Dip handles hang on a rack's two front posts. This is the body that holds the left handle to its post. It must go on and off by hand, with no loose parts.

The post is a 50 mm square tube with 4 mm corners. Measure from the point where a 20 mm peg, welded to your part, enters it from the front and crosses its axis.
- A level arm, 50 mm high and 30 mm deep, is welded to your part on the side toward the rack's middle. It is centred 70 mm below the peg.
- A gusset under the arm ends 155 mm below the peg.
- To fit it, the user holds the unit out sideways toward the middle, pushes the peg in and swings it down.

Half the user's weight, 600 N, acts down at up to 260 mm toward the middle and 240 mm in front of the post's axis. The handle shouldn't wobble. 1,500 a year, indoors.

The load lies toward the rack's middle, so it turns the unit about its peg and presses its lower end against the post's inner side. Weight alone keeps it on, and no lock is needed.

The side wall therefore runs from 30 to 170 mm below the peg, which also backs the whole gusset. Starting 30 mm down lets it clear the 25 mm half-width of the post while it is held sideways.

The forward moment is 600 x 240 = 144 Nm. A front plate reaching 130 mm down and a lip behind the post resist it. Their bearing edges are 100 mm apart, so each takes about 1.4 kN, less what the peg shares.

I fold it from laser-cut 4 mm S235. A 4 mm inside radius matches the post's corner, so the side needs only 0.3 mm of play and the handle stays steady. Behind the post I leave 1.2 mm for the swing. It is welded, then powder coated.

CAD program (CadQuery, mm):

```python
"""Dip saddle left."""

import cadquery as cq

TUBE = 50
HALF = TUBE / 2
PLATE = 4
WELD_FIT = 0.4
PEG_D = 20
SADDLE_TOP = 25
WRAP_Y = HALF + 1.2
DIP_SADDLE_DROP = 130
DIP_WRAP = (-170, -30)
DIP_X = HALF + 0.3 + PLATE

side = DIP_X - PLATE
edge = side - PLATE
tail = HALF - 5
front, rear = -HALF - PLATE, WRAP_Y + PLATE
inner_r, outer_r = PLATE, 2 * PLATE  # bend radii of the sheet's two faces
low, high = DIP_WRAP

# front plate with the peg's hole
plate = (
    cq.Workplane("XZ", origin=(0, -HALF, 0))
    .polyline([(-HALF, -DIP_SADDLE_DROP), (edge, -DIP_SADDLE_DROP), (edge, SADDLE_TOP), (-HALF, SADDLE_TOP)])
    .close()
    .extrude(PLATE)
    .edges("|Y and >Z")
    .fillet(6)
    .cut(cq.Workplane("XZ", origin=(0, -HALF, 0)).circle((PEG_D + WELD_FIT) / 2).extrude(PLATE))
)

# bend from the plate to the post's inner face
front_bend = (
    cq.Workplane("XY", origin=(0, 0, -DIP_SADDLE_DROP))
    .moveTo(0, front)
    .lineTo(DIP_X - outer_r, front)
    .tangentArcPoint((DIP_X, front + outer_r), relative=False)
    .lineTo(DIP_X, 0)
    .lineTo(side, 0)
    .lineTo(side, -HALF + inner_r)
    .tangentArcPoint((side - inner_r, -HALF), relative=False)
    .lineTo(0, -HALF)
    .close()
    .extrude(high + DIP_SADDLE_DROP)
)

# band that wraps the post's inner and rear faces
band = (
    cq.Workplane("XY", origin=(0, 0, low))
    .moveTo(DIP_X, front + outer_r)
    .lineTo(DIP_X, rear - outer_r)
    .tangentArcPoint((DIP_X - outer_r, rear), relative=False)
    .lineTo(-tail, rear)
    .lineTo(-tail, WRAP_Y)
    .lineTo(side - inner_r, WRAP_Y)
    .tangentArcPoint((side, WRAP_Y - inner_r), relative=False)
    .lineTo(side, front + outer_r)
    .close()
    .extrude(high - low)
)

result = plate.union(front_bend).union(band)
```
